An 18 kg battery slides lengthwise into a bay and must be held there against a foam pad at the far end, yet come out with hand tools. Design the fixed member that it is fastened to. The bay's steel walls are 192 mm apart. Measured from the middle of the pack's top edge at the door end, a 3 mm steel ear, 120 mm wide, rises 24 mm and has two 6.6 mm holes, 45 mm either side of the middle and 14 mm up. The pack passes beneath your part; cables cross above it from 30 mm up. Pad and braking together pull with up to 500 N toward the door. Indoors, dry; 60 a year.

The ear needs something stiff behind it that leaves the pack's path open. A plain bar across the bay does this: 192 × 24 × 6 mm, laser-cut from S235 and welded to both walls.

It sits 2 mm above the pack, which can then slide under it, and ends 26 mm up, below the cables. Two M6 threads at ±45 mm face the ear's holes. Tightening the screws draws the ear against the bar and presses the pack into its pad, so the same two screws seat the battery and hold it.

Taken as simply supported, the bar sees 250 N × 51 mm = 12,750 N mm at each thread. The section left beside the hole is 18 × 6 mm, with a modulus of 108 mm³, so the stress is 118 MPa, half of the steel's yield. The 6 mm thickness also gives the M6 thread a full diameter of engagement.

The part in CadQuery (millimetres):

```python
"""Battery clamp."""

import cadquery as cq

WALL_Y = 96
BATTERY_SCREW_Y = 45
BATTERY_CLAMP = (2 * WALL_Y, 24, 6)

BATTERY_SCREWS = [(side * BATTERY_SCREW_Y, 0) for side in (-1, 1)]


def make_battery_clamp():
    """A bar across the bay's mouth. Two screws draw the battery's ear up to it, and so press the pack into its pad.
    x runs across the bay, y up and z toward the door; the origin lies 14 mm above the pack's top edge at the door end, and 9 mm further in."""
    return (
        cq.Workplane("XY")
        .box(*BATTERY_CLAMP, centered=(True, True, False))
        .faces(">Z")
        .workplane(origin=(0, 0, 0))
        .pushPoints(BATTERY_SCREWS)
        .hole(6)
    )


result = make_battery_clamp()
```
